- Job: the stiff backing of a round, exchangeable heater for a heat press.
- Datum: the heater's centre; y positive to the rear.
- Underneath: a soft insulating layer and a heating mat, both 150 mm across.
- On top: a bracket with two legs, each 5 mm thick and 40 mm long in y (±20), between x = ±43 and ±48.
- The lead's strain relief sits underneath, held by two M3 x 8 screws at x = ±9.5, y = 65; it takes up 5 mm of their length.
- The earth lug, 2 mm thick, is held by an M4 x 6 screw from below at x = -22, y = 48.
- Load: 2 kN upward, spread over the disc.
- Temperature: about 85 °C.
- 3,000 a year.

A flat steel disc, 150 mm across, backs the whole mat. The question is thickness. The part beyond the ends of the legs carries about 660 N, centred 23 mm out, which makes 15 Nm. Across the 145 mm width there, 4 mm of S235 sees about 40 MPa on average, so it stays flat enough behind a soft layer.

The same 4 mm serves the screws. The M3 ones have 3 mm of length left for the plate and the M4 one has 4 mm, so all three holes are tapped directly and no nuts are needed under the bracket.

The disc is laser-cut, tapped and tumbled, then welded to the legs. It is painted afterwards with silicone stove paint, which stands the heat, with the threads, the earth contact and the glued underside masked.

The part in CadQuery (millimetres):

```python
"""Heater back."""

import cadquery as cq

M3 = 3
M4 = 4
HEATER_D = 150
BACK_T = 4
TAIL_IN = 21
TAIL_SCREW_X = 9.5
TAIL_SCREW_IN = 10
CHAMBER = (64, 12)
CHAMBER_Y = HEATER_D / 2 - TAIL_IN - CHAMBER[1] / 2
HEATER_EARTH, TAIL_SCREW_Y = (-22, CHAMBER_Y), HEATER_D / 2 - TAIL_SCREW_IN
SIDES = (-1, 1)

back = (
    cq.Workplane("XY")
    .circle(HEATER_D / 2)
    .extrude(BACK_T)
    .pushPoints([(s * TAIL_SCREW_X, TAIL_SCREW_Y) for s in SIDES])
    .circle(M3 / 2)
    .cutThruAll()
    .pushPoints([HEATER_EARTH])
    .circle(M4 / 2)
    .cutThruAll()
)

result = back
```
